At hip and ankle of a walking robot two crossed joints are stacked, and this piece links one joint to the fork of the other; four a robot make 80,000 a year. Its own joint, the datum, has two wheels with outer faces 45 mm apart, each with four screw holes on a 15 mm circle, and the other fork's flat back, 47.3 mm long with 2 mm outer corner radii, lies crosswise above with four 2.2 mm holes at ±5.3 mm both ways. At the hip's limit the swinging thigh's flat front, 11.15 mm from the axis, tilts up toward that back at 21°. At the ankle's limit the foot servo's flat side, 10 mm from the axis, tilts up at 25°; it ends 30 mm out in a corner of 1 mm radius. In the worst case the servo's 0.73 N m at stall acts across the two wheels, and the leg should stay short.

A U in 1 mm 5052-H32 reaches both wheels and presents a flat web to the other fork. At this number it is stamped.

**Depth.** With 20 mm from axis to web, the raised thigh would cut 0.4 mm into the other fork's rounded corner, and the foot servo 1.2 mm. At 21.5 mm the thigh clears by 1 mm and the foot servo by 0.2 mm, and the leg grows by only 1.5 mm at each of the two places. The ankle's 0.2 mm is little for folded sheet, and so is the 0.3 mm between the foot servo and this piece's own lips; 22 mm from axis to web would make them 0.7 and 0.8 mm at the full 25°, for another 0.5 mm of leg at each place.

**Fit.** The cheeks are 45.3 mm apart inside, 0.15 mm of clearance a side, and the screws draw them in. A 10 mm centre hole leaves room for the wheel's own screw.

**Lips.** At stall each cheek pushes with 730 / 46.3 = 16 N, which bends the web with 280 N mm at its screws. A flat web would see about 110 MPa there. Two folded lips, 5 mm deep overall, bring that to about 23 MPa and make the web over twenty times as stiff. Reliefs part the lips from the cheeks' bends.

The part in CadQuery (millimetres):

```python
"""Deep bracket. At hip pitch and ankle roll.
The origin is on the joint's axis, midway between the wheels; z runs along the axis, and the web, uppermost in the robot, lies toward +x."""

import math
import cadquery as cq

T = 1  # all brackets
BEND_R = 1
BEND_OUT = BEND_R + T
CLEAR_D = 2.2
FIT = 0.15  # clearance a side between a bracket's cheeks and the servo; the screws draw the cheeks in
FACE = 22.5  # outer faces of the two wheels, horn and idler, from the middle
HORN_PCD = 15
HORN_HOLES = [(HORN_PCD / 2 * math.cos(k * math.pi / 2), HORN_PCD / 2 * math.sin(k * math.pi / 2)) for k in range(4)]
WEB_HOLES = [(a * HORN_PCD / math.sqrt(8), b * HORN_PCD / math.sqrt(8)) for a in (-1, 1) for b in (-1, 1)]
CHEEK_W, CHEEK_HOLE = 20, 10
CHEEK_IN = FACE + FIT
DEEP_U = 21.5  # axis to the outside of the web; thigh and foot servo swing under the other fork
U_LIP, U_LIP_HALF = 5, 20.3


def bend(centre, axis, start, length, angle=90, radius=BEND_R):
    """A bend in the sheet: it leaves start and turns about axis; centre is the middle of its length."""
    normal = cq.Vector(*start).cross(cq.Vector(*axis))
    return (
        cq.Workplane(cq.Plane(origin=centre, xDir=start, normal=normal))
        .moveTo(radius + T / 2, 0)
        .rect(T, length)
        .revolve(angle, (0, 0, 0), (0, 1, 0))
    )


depth = DEEP_U

root, flat = depth - BEND_OUT, CHEEK_IN - BEND_R
lip_root = CHEEK_W / 2 - BEND_R

cheek = (
    cq.Workplane("XY", origin=(0, 0, CHEEK_IN))
    .circle(CHEEK_W / 2)
    .extrude(T)
    .moveTo(root / 2, 0)
    .rect(root, CHEEK_W)
    .extrude(T)
    .moveTo(0, 0)
    .circle(CHEEK_HOLE / 2)
    .cutBlind(T)
    .pushPoints(HORN_HOLES)
    .circle(CLEAR_D / 2)
    .cutBlind(T)
)

web = (
    cq.Workplane("YZ", origin=(depth - T, 0, 0))
    .rect(2 * lip_root, 2 * U_LIP_HALF)
    .extrude(T)
    .moveTo(0, 0)
    .rect(2 * lip_root - 1, 2 * flat)  # narrower past the lips: bend reliefs
    .extrude(T)
    .moveTo(0, 0)
    .circle(CHEEK_HOLE / 2)
    .cutBlind(T)
    .pushPoints([*WEB_HOLES, (0, HORN_PCD / 2), (0, -HORN_PCD / 2)])
    .circle(CLEAR_D / 2)
    .cutBlind(T)
    .rarray(12, 25, 2, 2)
    .circle(0.9)
    .cutBlind(T)
)

lip = (
    cq.Workplane("XY", origin=(depth - U_LIP, CHEEK_W / 2, 0))
    .box(root - (depth - U_LIP), T, 2 * U_LIP_HALF, centered=(False, False, True))
    .edges("|Y and <X")
    .fillet(1.5)
)

bracket = web
for s in (-1, 1):
    bracket = bracket.union(bend((root, 0, s * flat), (0, -s, 0), (1, 0, 0), CHEEK_W))
    bracket = bracket.union(bend((root, s * lip_root, 0), (0, 0, s), (1, 0, 0), 2 * U_LIP_HALF))
bracket = bracket.union(cheek).union(cheek.mirror("XY"))
bracket = bracket.union(lip).union(lip.mirror("XZ"))

result = bracket
```
